A 170 g drone lands on two of these, one on each side, and either may touch first with the whole 1.7 N, pushed outward or inward. The same piece must serve both sides, at 200,000 a year.

Datum: ground at z = 0, x outward and y forward from the craft's centre. Two sockets in the belly, mirrored about y = 0, open downward at z 68.8. Each leaves room from x 40.15 to 46.0 and from |y| 36.5 to 43.5, at least 8 mm deep. Beside it a boss for a 1.7 mm tapping screw faces down at z 71.4, at x 37.1, |y| 40, reached through a gap 5 mm wide.

A camera hangs between the sides, 20 mm to each side of the centre, and its lens can swing down to z 22. Landings are on floors, paving and short grass. The owner may have to replace it.

Landing pushes the legs sideways, so the skid should give and spring back. Polypropylene does that. Two legs and a runner form one loop, 97 mm long, and the legs splay until the runner's outer face is 52.4 mm from the centre, for a wider stance.

The section is a channel with 0.85 mm walls, open toward the craft. It is stiffer than a flat strip of equal weight, and a mould that opens sideways forms it. Thin cross ribs keep the channel from spreading. Four small feet hold the runner 2.2 mm off the ground.

Each leg ends in a peg, 5.55 x 6.7 mm and 7.2 mm high, with 0.15 mm of play at its socket's mouth. The peg takes the side load, so the screw only keeps it in. The screw's ear is a fork, open toward the craft, because a closed hole would lie across the mould's opening.

CAD program (build123d, mm):

```python
"""Skid."""

import math
from build123d import *

WALL = 0.8  # of the sockets in the belly
LEAD_IN = 0.3
DRAFT = 1.0
CLEAR = 1.9
LEG = [(68.8, 46.5, 6.2, 35.8, 44.2), (57, 48.6, 5.7, 39, 45.5), (45, 50.4, 5.3, 41.2, 46.9), (33, 51.7, 5.1, 43, 48), (22, 52.3, 5, 43.7, 48.4), (11, 52.4, 5, 43.8, 48.4)]
SKID_WALL = 0.85
RUNNER_Z = 2.2
FEET = (33, 40)
RUNNER_RIBS = (-33, -16.5, 0, 16.5, 33)
LEG_RIBS = (26, 54)
SOCKET = (34.4, 46.8, 35.7, 44.3)
SOCKET_Z = LEG[0][0]
PEG_PLAY = 0.15
PEG_BACK = LEG[0][1] - LEG[0][2]
SKID_Y = (SOCKET[2] + SOCKET[3]) / 2
SKID_SCREW_X = 37.1
EAR_Z, EAR_HALF = (70.3, 71.4), 2.3
PEG_TOP = 76


def slope(angle):
    return math.tan(math.radians(angle))


def outline(half_x, half_y, r):
    face = Face(Wire.make_polygon([(half_x, half_y), (-half_x, half_y), (-half_x, -half_y), (half_x, -half_y)]))
    return face.fillet_2d(r, face.vertices()) if r else face


class Post(BasePartObject):
    """A boss, pin or cored hole of diameter d at z0; it widens by the draft toward z1."""

    def __init__(self, d, z0, z1, draft=0, mode=Mode.ADD):
        plane, grown = Plane((0, 0, z0), (1, 0, 0), (0, 0, z1 - z0)), abs(z1 - z0) * slope(draft)
        solid = Solid.make_cone(d / 2, d / 2 + grown, abs(z1 - z0), plane) if draft else Solid.make_cylinder(d / 2, abs(z1 - z0), plane)
        super().__init__(solid, mode=mode)


class Pad(BasePartObject):
    """A rib, pad or pocket with that outline at z0 and corners of radius r; it widens by the draft toward z1."""

    def __init__(self, x0, x1, y0, y1, z0, z1, draft=0, r=0, mode=Mode.ADD):
        base, tip, grown = (z1, z0, abs(z1 - z0) * slope(draft)) if draft > 0 else (z0, z1, 0)
        face, way = outline(abs(x1 - x0) / 2 + grown, abs(y1 - y0) / 2 + grown, r and r + grown), (0, 0, abs(z1 - z0))
        solid = Solid.extrude_taper(face, way, abs(draft)) if draft else Solid.extrude(face, way)
        super().__init__(solid.transform_shape(Plane(((x0 + x1) / 2, (y0 + y1) / 2, base), (1, 0, 0), (0, 0, tip - base)).reverse_transform), mode=mode)


def along_x(y, z):
    """Turns a Pad, so that its z0 and z1 are measured along x."""
    return Location((0, y, z), (0, 90, 0))


def fair(rows, u):
    """The row at any place u, on the cubic spline that the rows control; the first and the last row only set its end slopes."""
    k = min(max(int(u), 0), len(rows) - 4)
    t = u - k
    weights = ((1 - t) ** 3, 3 * t ** 3 - 6 * t * t + 4, -3 * t ** 3 + 3 * t * t + 3 * t + 1, t ** 3)
    return [sum(w * v for w, v in zip(weights, column)) / 6 for column in zip(*rows[k:k + 4])]


def leg_at(u):
    """The section of a leg at any place u between the listed ones."""
    return fair([[2 * a - b for a, b in zip(LEG[0], LEG[1])], *LEG, (2 * LEG[-1][0] - LEG[-2][0], *LEG[-2][1:])], u)


def channel_section(z, x, wide, y0, y1, inset):
    """The leg's section, open toward -x; with an inset, the hollow in it."""
    back, face, lean = x - wide - (1 if inset else 0), x - inset, wide * slope(DRAFT)
    wire = Wire.make_polygon([(back, y0 + inset, z), (face, y0 + inset + lean, z), (face, y1 - inset - lean, z), (back, y1 - inset, z)])
    return wire.fillet_2d(1.3 - inset, wire.vertices().group_by(Axis.X)[-1])


def half_loop(inset):
    """One leg with its bend and half of the runner."""
    sections = [channel_section(*leg_at(k / 2), inset) for k in range(2 * len(LEG) - 1)]
    knee_z, knee_y = LEG[-1][0], leg_at(len(LEG) - 1)[4] - (LEG[-1][0] - RUNNER_Z)
    knee = Axis((0, knee_y, knee_z), (-1, 0, 0))
    end = Face(sections[-1])
    return [Solid.make_loft(sections), Solid.revolve(end, 90, knee), Solid.extrude(end.rotate(knee, 90), (0, -knee_y, 0))]


wall, (_, face, wide, inner, outer) = SKID_WALL, leg_at(len(LEG) - 1)
top, back = RUNNER_Z + outer - inner, PEG_BACK
x1, y0, y1 = SOCKET[1] - WALL - PEG_PLAY, SOCKET[2] + WALL + PEG_PLAY, SOCKET[3] - WALL - PEG_PLAY
with BuildPart() as hollow:
    add(half_loop(wall))
    for y in RUNNER_RIBS:
        with Locations(along_x(y, RUNNER_Z)):
            Pad(-top, top, -0.4, 0.4, face - wide - 1.5, face, DRAFT, mode=Mode.SUBTRACT)
    for z in (SOCKET_Z - 0.45, *LEG_RIBS):
        with Locations(along_x(0, z)):
            Pad(-0.45, 0.45, inner - 12, outer + 1, back - 1.5, face, 0.6, mode=Mode.SUBTRACT)
with BuildPart() as skid:
    add(half_loop(0))
    for y in FEET:
        with Locations(along_x(y, 0)):
            Pad(-RUNNER_Z - 0.5, 0, -0.9, 0.9, face - wide, face - 1.4, -DRAFT)
    add(hollow.part, mode=Mode.SUBTRACT)
    extrude(Face(channel_section(SOCKET_Z, x1, x1 - back, y0, y1, 0)), PEG_TOP - SOCKET_Z, dir=(0, 0, 1))  # peg
    chamfer(skid.faces().sort_by(Axis.Z)[-1].edges(), LEAD_IN)
    extrude(Face(channel_section(SOCKET_Z, x1, x1 - back, y0, y1, wall)), PEG_TOP - SOCKET_Z, dir=(0, 0, 1), mode=Mode.SUBTRACT)
    with Locations(along_x(SKID_Y, SOCKET_Z)):
        Pad(-1, 0.02, -2.2, 2.2, x1 - wall - 0.3, back - 1, 0.6, mode=Mode.SUBTRACT)
    with Locations(along_x(SKID_Y, sum(EAR_Z) / 2)):  # forked ear for the screw
        half = (EAR_Z[1] - EAR_Z[0]) / 2 - 0.02
        Pad(-half, half, -EAR_HALF, EAR_HALF, SKID_SCREW_X - 1.5, x1 - 0.5, 0.6)
        Pad(-half, half, -2.85, 2.85, back, x1 - 0.5, 0.6)
    with Locations((SKID_SCREW_X, SKID_Y)):
        Post(CLEAR, SOCKET_Z, PEG_TOP, mode=Mode.SUBTRACT)
        Pad(-2, 0, -CLEAR / 2, CLEAR / 2, SOCKET_Z, PEG_TOP, mode=Mode.SUBTRACT)
    mirror(about=Plane.XZ)

result = skid.part
```
